A pushrod under a glider's wing has to swing the foam aileron 20 degrees each way, and this part is the lever between them. From the hinge axis, x aft and z up, the rod runs level at z -8.4. It ends in a fork with a 1.8 mm pin and a 2.6 mm gap. Its servo arm is 9 mm long and turns 20 degrees each way; pilots want the option of more throw. The aileron is about 6 mm thick, its underside just below the hinge axis. Going up, it meets the wing's foam at about 25 degrees. Two carbon rods, 1 x 1 mm, lie flush in its top at x 8 and 15 and run spanwise. The servo can push with 7.8 N, and the lever hangs where grass and hands catch it, so allow 30 N sideways at its end. Make 20,000 a year, two for each glider.

Foam can't hold a lever by itself, so the horn passes right through the aileron and is keyed to the two carbon rods. Its tab is 10.4 mm long, with two notches open at the top: the horn comes in from below, the rods drop in from above, and both are glued.

The blade is 2.2 mm thick, leaving 0.2 mm a side in the fork. The outer hole, at x -1 and z -8.4, is 8.5 mm from the hinge, so 20 degrees of servo give about 21 of aileron. The inner hole, 5.6 mm from the hinge, gives more throw: about 34 degrees down, and 24 up with the servo limited to 15 degrees that way, just short of the wing's foam.

There is no third hole further in. At x 1 and z -2.8 it would be only 3.0 mm from the hinge, while 20 degrees of servo move the rod 3.1 mm, so the linkage would jam and cost the pilot the aileron. The blade is solid there.

The 30 N knock governs the shape. A wide gusset spreads from the holes back to x 20 along the skin and leads the load into the tab. The foam gives way, so the tab bends right up to its notches. There 30 N at the tip, 15 mm below, bends a section of 10.4 x 2.2 mm at about 54 MPa. That suits glass-filled nylon, injection moulded flat.

The glue in the notches fails as drawn. It has to hold the same 450 N mm, 225 at each rod, over a blade only 2.2 mm thick. That takes two opposite forces of 205 N, 1.1 mm apart, each on about 3.3 mm2 of glue: 62 MPa, far more than epoxy holds on nylon. Before the mould is made, thicken the tab round each notch to 12 mm along the rod, from the skin up, and widen the slot in the aileron to match. The forces then fall to 38 N, 6 mm apart, each on 18 mm2: about 2 MPa.

The model, in CadQuery:

```python
"""Aileron horn."""

import math
import cadquery as cq

SPAN = 877
PLAY = 0.1  # a side, where one moulding slides into another
GLUE = 0.05  # a side, in a glued seat
ROOT_Y = 26
DIHEDRAL = 4
TIP_Y = ROOT_Y + (SPAN / 2 - ROOT_Y) / math.cos(math.radians(DIHEDRAL))
ROOT_LE, ROOT_TE = 122.5, 283.5
WING_PLAN = [  # y, leading edge, trailing edge
    (ROOT_Y - 3, ROOT_LE, ROOT_TE), (55, 122.8, 283.5), (90, 123.7, 283.3), (130, 125.8, 283), (170, 129.2, 282.4), (210, 133.7, 281.6),
    (250, 139.5, 280.3), (290, 147.2, 278.5), (330, 157.8, 276.2), (365, 169.5, 273.6), (392, 180.6, 271), (411, 189.8, 268.4),
    (423, 197.5, 266.2), (431, 205.6, 264.2), (436, 214.5, 262.5), (438.5, 222.5, 261.5), (TIP_Y, 229, 261)]
WING_FOIL = [  # per cent of the chord: station, upper side, lower side
    (1, 1.3, -0.95), (4, 2.65, -1.4), (10, 4.15, -1.5), (20, 5.6, -1.3), (30, 6.15, -1.1), (45, 5.9, -0.6), (60, 4.8, -0.1), (76, 3.1, 0.25), (88, 1.65, 0.25)]
EDGE_T, EDGE_ROUND, TIP_BLUNT = 3, 0.85, 0.9  # the edges of wing and tail are as thick as the beads need to fill them
AILERON_X = 244.5
AILERON_Z = -0.6
STIFFENER, STIFFENER_L = 1, 100
AILERON_STIFFENERS, AILERON_STIFFENER_Y = (252.5, 259.5), 175.5
HORN_Y, HORN_T, HORN_R, PIN_D = 155, 2.2, 2.5, 1.8
AILERON_HOLES = [(-1, -8.4), (0, -5.6)]  # from the hinge, outer one first
HORN_NECK = (1, -2.8)  # shapes the blade near the skin; a hole here would jam the linkage
AILERON_HORN_L, HORN_EYE = 20, 1.7


def about(middle, size):
    return middle - size / 2, middle + size / 2


def foil_section(upper, lower, place):
    """An aerofoil through (x, height) points that run from behind its nose to its trailing edge, which is rounded; lower begins at the nose."""
    tail, r = upper[-1]
    profile = [(tail - EDGE_ROUND * r, r), *upper[-2::-1], *lower[:-1], (tail - EDGE_ROUND * r, -r)]
    stations = [math.sqrt(max(x - lower[0][0], 0) / (profile[0][0] - lower[0][0])) for x, _ in profile]
    knots = [1 - s if k < len(upper) else 1 + s for k, s in enumerate(stations)]
    points = [place(*p) for p in profile]
    edge = cq.Edge.makeBezier([points[-1], *(place(tail + EDGE_ROUND * r / 3, h) for h in (-0.8 * r, 0.8 * r)), points[0]])
    return cq.Wire.assembleEdges([cq.Edge.makeSpline(points, parameters=knots), edge])


def wing_section(y, nose, tail):
    chord = tail - nose
    rows = [*WING_FOIL, (100, 0, 0)]
    blunt = TIP_BLUNT * (1 - chord / (ROOT_TE - ROOT_LE))
    extra = [EDGE_T / 2 * f / 100 + blunt * min(1, math.sqrt(f / 4)) * (1 - f / 100) for f, _, _ in rows]
    upper = [(nose + chord * f / 100, chord * up / 100 + more) for (f, up, _), more in zip(rows, extra)]
    lower = [(nose + chord * f / 100, chord * down / 100 - more) for (f, _, down), more in zip(rows, extra)]
    return foil_section(upper, [(nose, 0), *lower], lambda x, h: cq.Vector(x, y, h))


def skin_heights(skin, x, y):
    """Where a skin's underside and top lie over a point of the plan."""
    line = cq.Edge.makeLine(cq.Vector(x, y, -50), cq.Vector(x, y, 50))
    heights = [v.Z for v in line.intersect(skin).Vertices()]
    return min(heights), max(heights)


def stiffener_place(skin, x, y):
    """A strip along y that lies flush with the skin's top."""
    inner, outer = (skin_heights(skin, x, end)[1] for end in about(y, STIFFENER_L))
    angle = math.degrees(math.atan2(outer - inner, STIFFENER_L))
    return cq.Location((x, y, (inner + outer - STIFFENER) / 2), (angle, 0, 0))


def horn_tab(stiffeners):
    return stiffeners[0] - HORN_EYE, stiffeners[1] + HORN_EYE


skin = cq.Solid.makeLoft([wing_section(*row) for row in WING_PLAN])
hinge = (AILERON_X, AILERON_Z)
y = HORN_Y
holes = AILERON_HOLES
stiffeners = AILERON_STIFFENERS
middle = AILERON_STIFFENER_Y
length = AILERON_HORN_L


def under(x):
    return skin_heights(skin, hinge[0] + x, y)[0] - hinge[1] - GLUE


seats = [(stiffener_place(skin, x, middle) * cq.Location((0, y - middle, 0))).toTuple()[0] for x in stiffeners]
seats = [(p[0] - hinge[0], p[2] - hinge[1]) for p in seats]
front, rear = horn_tab([x for x, _ in seats])
(x0, z0), (x2, z2) = holes[0], HORN_NECK
points = [(x0 - HORN_R, z0), (x0 + HORN_R, z0 - 0.4), (x2 + HORN_R + 4.5, z2 - 3.2), (length, under(length) - 1), (length, under(length)), (rear, under(rear)),
          (rear, seats[1][1]), (front, seats[0][1]), (front, under(front)), (front - 2, under(front) - 0.2), (x2 - HORN_R + 0.2, z2 + 1.4)]

result = (
    cq.Workplane("XZ", origin=(0, HORN_T / 2, 0))
    .polyline(points).close().extrude(HORN_T)
    .pushPoints(holes[:1]).circle(HORN_R + PLAY).extrude(HORN_T)
    .pushPoints(seats).circle(HORN_EYE - GLUE).extrude(HORN_T)
    .pushPoints([(x, z - STIFFENER / 2 + 5 / 2) for x, z in seats]).rect(STIFFENER + 2 * GLUE, 5).cutThruAll()
    .pushPoints(holes).circle(PIN_D / 2 + PLAY).cutThruAll()
)
```
